An electron accelerating tube at 2,998 MHz is a stack of blocks. They are turned over in turn, so that equal faces meet and each pair encloses whole cavities.

- Two blocks span half a wavelength, 50 mm.
- Each holds half an accelerating cavity on the beam's axis, and half a coupling cavity beside it that opens into the first. Coupling is about 2.6 %.
- The beam needs a 7 mm hole.
- Four 12 mm cooling pipes pass at ±56, ±27 mm from the axis, four 6 mm aligning rods at ±34, ±38 mm.
- Frequency must be adjustable after the stack is joined.
- Inside is high vacuum; joining takes about 1,000 °C.
- The shielding leaves 146 by 112 mm.
- 420 are needed a year.

Copper conducts both the wall currents and the heat, and it brazes vacuum tight. Each block is 140 by 96 by 25 mm, milled from both faces, one for each cavity.

From one face goes half the main cavity, 75.8 mm across and 22 mm deep. A nose round the beam hole concentrates the field there. From the other face, 48 mm off the axis, goes half the coupling cavity, 36 mm across and 12 mm deep. The two circles overlap by 7.9 mm, and where they break into each other they form the coupling slot, so it needs no cut of its own.

Both cavities are sized slightly low, for 2,996 MHz. Blind 6 mm holes from outside leave 1.5 mm of wall, which is dented inward on the bench to raise the frequency. The pipe holes are 12.1 mm and keep 4 mm of copper to the coupling cavity. The 18 mm corner chamfers leave 6 mm outside the pipes.

The part in FreeCAD (millimetres):

```python
"""Tube cell."""

import FreeCAD as App
import Part
from FreeCAD import Vector


def grid(xs, ys):
    return [(x, y) for x in xs for y in ys]


def corners(x, y):
    return grid((-x, x), (-y, y))


SLIDING = 0.02
CELL_L = 140
CELL_W = 96
CELL_H = 25
CELL_CORNER = 18
CAVITY_D = 75.8
CAVITY_DEEP, CAVITY_ROUND, NOSE_D, NOSE_H, NOSE_ROUND, BEAM_D = 22, 16, 16, 6, 5, 7
SIDE_X, SIDE_CAVITY_D, SIDE_CAVITY_DEEP, SIDE_NOSE_D, SIDE_GAP = 48, 36, 12, 14, 4.42
TUNER_D, TUNER_Z, TUNER_WALL = 6, 19, 1.5
STACK_RODS = corners(34, 38)
STACK_ROD_D = 6
PIPE_X = 56
PIPE_Y = 27
PIPE_SEAT = 12.1


def drill(points, d, deep):
    return [Part.makeCylinder(d / 2, deep, Vector(x, y, CELL_H), Vector(0, 0, -1)) for x, y in points]


def rim(shape, d, z):
    return [
        e for e in shape.Edges
        if isinstance(e.Curve, Part.Circle)
        and abs(e.Curve.Radius - d / 2) < 1e-4
        and abs(e.CenterOfMass.z - z) < 1e-4
    ]


def half_cavity(z, d):
    floor = z - CAVITY_DEEP
    cavity = Part.makeCylinder(d / 2, CAVITY_DEEP, Vector(0, 0, floor))
    cavity = cavity.cut(Part.makeCylinder(NOSE_D / 2, NOSE_H, Vector(0, 0, floor)))
    cavity = cavity.makeFillet(CAVITY_ROUND, rim(cavity, d, floor))
    return cavity.makeFillet(NOSE_ROUND, rim(cavity, NOSE_D, floor))


def pointed(seat, direction, d, deep):
    """Blind holes; deep is measured to the drill's point."""
    straight = deep - 0.3 * d
    hole = Part.makeCylinder(d / 2, straight, seat, direction)
    point = Part.makeCone(d / 2, 0, 0.3 * d, seat + direction * straight, direction)
    return hole.fuse(point)


cavity_d = CAVITY_D

part = Part.makeBox(CELL_L, CELL_W, CELL_H, Vector(-CELL_L / 2, -CELL_W / 2, 0))
part = part.makeChamfer(CELL_CORNER, [e for e in part.Edges if abs(e.Length - CELL_H) < 1e-4])

side_cavity = Part.makeCylinder(SIDE_CAVITY_D / 2, SIDE_CAVITY_DEEP, Vector(SIDE_X, 0, 0))
side_nose = Part.makeCylinder(SIDE_NOSE_D / 2, SIDE_CAVITY_DEEP - SIDE_GAP / 2, Vector(SIDE_X, 0, SIDE_GAP / 2))

tools = [half_cavity(CELL_H, cavity_d)]
tools += drill([(0, 0)], BEAM_D, CELL_H)
tools.append(side_cavity.cut(side_nose))
tools += drill(STACK_RODS, STACK_ROD_D + SLIDING, CELL_H)
tools += drill(corners(PIPE_X, PIPE_Y), PIPE_SEAT, CELL_H)
tools.append(pointed(Vector(0, -CELL_W / 2, TUNER_Z), Vector(0, 1, 0), TUNER_D, (CELL_W - cavity_d) / 2 - TUNER_WALL))
tools.append(pointed(Vector(CELL_L / 2, 0, SIDE_CAVITY_DEEP / 2), Vector(-1, 0, 0), TUNER_D, (CELL_L - SIDE_CAVITY_D) / 2 - SIDE_X - TUNER_WALL))

for tool in tools:
    part = part.cut(tool)

result = part.removeSplitter()
Part.show(result)
```
